A wheeled greenhouse robot has a welded steel underframe. This member ties its front and rear wheel frames together and carries the deck between them.

- It fits between two steel cross tubes, 20 mm wide and 40 mm high, whose facing sides are 764 mm apart, and joins them.
- The wheels' springs hold the underframe up 108 mm beyond each end of this member.
- A 2.5 mm steel deck plate lies on the cross tubes and must rest on this member too.
- Two members share 40 kg of battery, electrics and deck, spread over their length.
- On each member, payload adds 250 N at two places, 54 mm from each end.
- Bumps multiply all of this by three.
- Damp air; the frame is painted after welding.
- 60 a year.

The ends are fixed by the cross tubes, so the open question is the section. I use the same 20 × 40 × 2 mm S235 tube as the cross tubes, on edge: the tops and undersides line up, and one stock size serves the frame.

The underframe is held up at the wheels, 490 mm from the middle, so the end welds pass bending on into the wheel frames. The spread load is 40 kg × 9.81 × 3 / 2 = 590 N, which gives 295 N × (490 − 191) mm = 88 N m in the middle. The payload adds 250 N × 3 × (54 + 108) mm = 122 N m. Together, on a section modulus of about 2,100 mm³, that is some 100 MPa, under half the 235 MPa yield of S235. Laid flat, the same tube would have only about a third of the stiffness.

The part is a straight saw cut at 764 mm with square ends. It needs no holes, because both ends and the deck are welded, and the end welds close the tube against damp.

The part in FreeCAD (millimetres):

```python
"""Long rail."""

import FreeCAD as App
import Part
from FreeCAD import Vector

TUBE_W, TUBE_H, TUBE_WALL, TUBE_R = 20, 40, 2, 3
CROSS_Y = (392, 588)


def panel(w, h, r, amount):
    """A rectangle with round corners, extruded along z."""
    box = Part.makeBox(w, h, amount, Vector(-w / 2, -h / 2, 0))
    corners = [
        e for e in box.Edges
        if abs(e.Vertexes[0].Z - e.Vertexes[1].Z) > amount / 2
    ]
    return box.makeFillet(r, corners)


def tube(w, h, length, wall=TUBE_WALL, r=TUBE_R):
    """Rectangular tube along z, from 0."""
    outer = panel(w, h, r, length)
    inner = panel(w - 2 * wall, h - 2 * wall, r - wall, length)
    return outer.cut(inner)


def make_frame_tube(length):
    return tube(TUBE_W, TUBE_H, length)


result = make_frame_tube(2 * CROSS_Y[0] - TUBE_W)
Part.show(result)
```
